In a 50:1 strain wave gearhead this toothed cup turns the output: 3.5 N m rated, 8.3 peak, over 1.7 billion bends. Distances run from the seat of its boss. The output flange has a 17 JS5 recess, 1.5 deep, six M2.5 threads on a 12.5 mm circle, and two 2 mm pins on the same circle, midway between screws. A clamp plate presses on the boss from inside, and its 7.94 mm plug passes through. A flexible bearing, 27.2 mm outside, lifts the rim by 0.27 mm at two opposite places, with its balls at 16.2. The fixed ring has 102 teeth at 13.7 to 18.2, 28.64 mm over the tips and 29.45 at the roots. The housing's bore is 31 mm. Teeth should come from a catalogue hob, and module 0.3 is the finest our gear cutter stocks. We build 1,500 a year.

A difference of two teeth from the ring's 102 gives 50:1, so the cup has 100. A module 0.3 hob works with a shift of -2.75, which puts the roots at 27.6 mm and leaves a 0.2 mm rim over the 27.2 mm bore. Lifted by 0.27, the 28.7 mm tips engage the ring by 0.30 mm.

The teeth miss the wish for a catalogue hob. Those have a 20° pressure angle, and these teeth need 25° and a hob tooth of 0.52 mm at its reference line, where the standard is 0.47. Cut to the same roots, a catalogue hob would leave tips 0.24 mm wide, and the ring's spaces are 0.19 where the lifted tips reach. The flanks would lean 10° at the tip, where the ring's lean 18° to let the teeth in, so even in wider spaces only the tips' corners would bear. No catalogue hob cures this, and the lead engineer has to choose before any cups are cut: a special hob to the sizes above, which these teeth are drawn for and which is advised, or catalogue teeth that bear on their corners, with a new ring to suit.

Bending life asks for thin, smooth walls in tough steel: 42CrMo4 at 40 HRC, turned, hardened, ground and hobbed. The wall is 0.17 mm. The diaphragm is 0.12, thickening to 0.2 at a 2.5 mm boss with a 0.6 mm fillet. Peak torque shears it by 8,300 / (2π × 11² × 0.12) = 91 MPa where the taper ends.

The lifted rim is a cone, wider at the mouth. So the hob sinks 0.025 mm toward the mouth, and the tips fall 0.125 mm toward the front. Root life is still to be tested.

CAD program (build123d, mm):

```python
"""Flexspline. The cup, round as it is cut. In the gear the wave generator springs its rim out by 0.27 mm, into the ring's teeth"""

from math import acos, atan2, cos, degrees, hypot, pi, radians, sin, tan
from build123d import *

CLEARANCE = {2: 2.2, 2.5: 2.7, 4: 4.5}
PIN_D, PINS = 2, 2  # ISO 8752 spring pins, 2.3 when free, in drilled holes; a pair to each joint
EDGE = 0.3  # lead-in chamfers
OUTPUT_L = 12.8
PLUG_D = 8  # in flange and cup
MODULE, PRESSURE_ANGLE, HOB_TIP_R = 0.3, 25, 0.06
CUP_TEETH = 100
CUP_SHIFT = -2.75  # brings the cup's teeth down to size 11's 28.2 mm circle, on a rim of 0.2
CUP_THINNING = 0.05  # slim teeth and wide roots spread the rim's bending; the ring's teeth are as much thicker
LEAD_RELIEF, TIP_FALL = 0.025, 0.125
CUP_L, CUP_BORE, CUP_WALL = 18.7, 27.2, 0.17
CUP_CORNER_R, CUP_MOUTH = 0.6, 0.05
DIAPHRAGM_T, DIAPHRAGM_ROOT_T, DIAPHRAGM_TAPER_D = 0.12, 0.2, 22  # it thickens from that circle to the boss
BOSS_D, BOSS_T, BOSS_FILLET = 17, 2.5, 0.6
BOSS_SUNK, BOSS_PRESS = 1.5, 0.01  # the boss is centred in a recess that is ground with the flange's raceway
CUP_AT = OUTPUT_L - BOSS_SUNK
CUP_TIP_D, CUP_BAND, CUP_RUN_OUT = 28.7, 6, 1
BOSS_CIRCLE, BOSS_SCREWS, BOSS_ANGLE = 12.5, 6, 30
BOSS_M = 2.5
CAM_AT = 25.5
FLEX_W = 4
WAVE_Z = CAM_AT + FLEX_W / 2 - CUP_AT  # the balls' plane, along the cup


def polar(radius, angle):
    return radius * cos(radians(angle)), radius * sin(radians(angle))


def near(vertices, *points):
    """The corners of a section that lie at these points."""
    return [vertices.sort_by_distance((*p, 0))[0] for p in points]


def half_tooth(shift, radius):
    """Half the angle that an involute tooth of the cup spans at this radius."""
    alpha = radians(PRESSURE_ANGLE)
    here = acos(MODULE * CUP_TEETH / 2 * cos(alpha) / radius)
    thickness = pi / 2 + 2 * shift * tan(alpha) - CUP_THINNING / MODULE
    return degrees(thickness / CUP_TEETH + (tan(alpha) - alpha) - (tan(here) - here))


def root_point(shift, angle):
    """The point of a gap's root that the hob's round corner cuts: PRESSURE_ANGLE meets the flank, and 90 the floor."""
    alpha, rolling = radians(PRESSURE_ANGLE), MODULE * CUP_TEETH / 2
    corner = (pi * MODULE / 2 + CUP_THINNING) / 2 - (1.25 * MODULE - HOB_TIP_R) * tan(alpha) - HOB_TIP_R / cos(alpha)
    depth = (1.25 - shift) * MODULE - HOB_TIP_R
    across, down = polar(depth / sin(radians(angle)) + HOB_TIP_R, angle)
    roll = (depth / tan(radians(angle)) - corner) / rolling
    return polar(hypot(across, rolling - down), degrees(atan2(across, rolling - down) - roll))


def mirrored(points):
    return [(x, -y) for x, y in reversed(points)]


def cup_gap(shift):
    """Section of the gap between two teeth of the cup, about the x axis."""
    floor = (MODULE * (CUP_TEETH / 2 + shift - 1.25), 0)
    root = [root_point(shift, angle) for angle in (55, 35, PRESSURE_ANGLE)]
    flank = [root[-1], *(polar(r, 180 / CUP_TEETH - half_tooth(shift, r)) for r in (CUP_TIP_D / 2 - MODULE / 3, CUP_TIP_D / 2 + MODULE / 6))]
    with BuildSketch() as gap:
        with BuildLine():
            for arc in (mirrored(flank), mirrored(root), [mirrored(root)[-1], floor, root[0]], root, flank):
                ThreePointArc(*arc)
            Line(flank[-1], mirrored(flank)[0])
        make_face()
    return gap.sketch


def cup_section():
    """Half section (radius, z) of the cup before its teeth are cut."""
    boss, bore, wall, tip = (BOSS_D + BOSS_PRESS) / 2, CUP_BORE / 2, CUP_BORE / 2 + CUP_WALL, CUP_TIP_D / 2
    root, front, band = BOSS_T - DIAPHRAGM_ROOT_T, BOSS_T - DIAPHRAGM_T, CUP_L - CUP_BAND
    with BuildSketch() as section:
        Polygon((PLUG_D / 2, 0), (boss, 0), (boss, root), (boss + BOSS_FILLET, root), (DIAPHRAGM_TAPER_D / 2, front), (wall, front),
                (wall, band - CUP_RUN_OUT), (tip - TIP_FALL, band), (tip, WAVE_Z), (tip, CUP_L), (bore, CUP_L), (bore, BOSS_T),
                (PLUG_D / 2, BOSS_T), align=None)
        with Locations((boss + BOSS_FILLET, root - BOSS_FILLET)):
            Rectangle(BOSS_FILLET, BOSS_FILLET, align=(Align.MAX, Align.MIN))
            Circle(BOSS_FILLET, mode=Mode.SUBTRACT)
        fillet(near(section.vertices(), (wall, front)), CUP_CORNER_R + CUP_WALL)
        fillet(near(section.vertices(), (bore, BOSS_T)), CUP_CORNER_R)
        chamfer(near(section.vertices(), (boss, 0), (tip, CUP_L), (PLUG_D / 2, BOSS_T)), EDGE)
        chamfer(near(section.vertices(), (bore, CUP_L)), CUP_MOUTH)
    return section.sketch


hob_path = ((CUP_L - CUP_BAND - CUP_RUN_OUT, 0), (WAVE_Z, 0), (CUP_L, LEAD_RELIEF))
with BuildPart() as gap:
    loft([Pos(0, 0, z) * cup_gap(CUP_SHIFT - sunk / MODULE) for z, sunk in hob_path], ruled=True)
with BuildPart() as cup:
    with BuildSketch(Plane.XZ):
        add(cup_section())
    revolve(axis=Axis.Z)
    with PolarLocations(BOSS_CIRCLE / 2, BOSS_SCREWS, BOSS_ANGLE):
        Hole(CLEARANCE[BOSS_M] / 2)
    with PolarLocations(BOSS_CIRCLE / 2, PINS):
        Hole(PIN_D / 2)
    with PolarLocations(0, CUP_TEETH, 180 / CUP_TEETH):
        add(gap.part, mode=Mode.SUBTRACT)

result = cup.part
```
